Needed: 300 screws a year that set the spring force of a tiny friction clamp in a cryostat.

All distances run along the screw's axis from the face on which the spring sits, in mm.
- Outward: a coil spring, 2.5 outside and 1.7 inside, 2.2 long when set. The screw must press its free end and keep it in line. Nothing may reach beyond 3.2.
- Inward: a lever 0.5 thick with a 1.8 hole, a gap of 0.4, then a titanium boss 1.7 thick, tapped M1.6 × 0.35. A ceramic bar stands 0.27 behind the boss.
- The force is adjusted with a screwdriver through a 1.6 hole in the housing, then the thread is locked with epoxy.
- Load 3.4 N. Strong magnets, vacuum, 1 K.

At 3.4 N strength is no issue; the material must be non-magnetic and must not gall in its thread. Beryllium copper does both jobs, and turns well.

The length under the head adds up: 2.2 + 0.5 + 0.4 + 1.7 = 4.8. The tip then ends flush with the boss, and the screw can go 0.27 deeper, about three quarters of a turn, before it meets the bar. That is the room for raising the force.

The shank is 1.6 in diameter, so it guides the spring with 0.05 all round. Only its last 2.4 is threaded, which keeps the coils off the thread. The head is as wide as the spring, 2.5, and 0.7 thick, so it ends at 2.9. One slot, 0.35 wide and deep, runs right across it, where a narrow blade finds it easily. The tip is chamfered to the thread's core.

The model, in FreeCAD:

```python
"""Preload screw; z = 0 is under the head, 2.2 outward of the face on which the spring sits, and +z points outward."""

import FreeCAD as App
import Part
from FreeCAD import Vector

THREAD_D = 1.6
CORE_D = 1.25
DRIVER_SLOT = 0.35
SPRING_D = 2.5
PRELOAD_L = 4.8
PRELOAD_HEAD = 0.7
length = PRELOAD_L
head_d = SPRING_D
head_h = PRELOAD_HEAD
slot_l = SPRING_D

head = Part.makeCylinder(head_d / 2, head_h)
shank = Part.makeCylinder(THREAD_D / 2, length, Vector(0, 0, -length))
tip = [e for e in shank.Edges if e.CenterOfMass.z < -length + 0.001]
shank = shank.makeChamfer((THREAD_D - CORE_D) / 2, tip)
screw = head.fuse(shank).removeSplitter()

# The slot runs out past the head on both sides
slot = Part.makeBox(
    2 * slot_l,
    DRIVER_SLOT,
    DRIVER_SLOT,
    Vector(-slot_l, -DRIVER_SLOT / 2, head_h - DRIVER_SLOT),
)
screw = screw.cut(slot)

result = screw
Part.show(result)
```
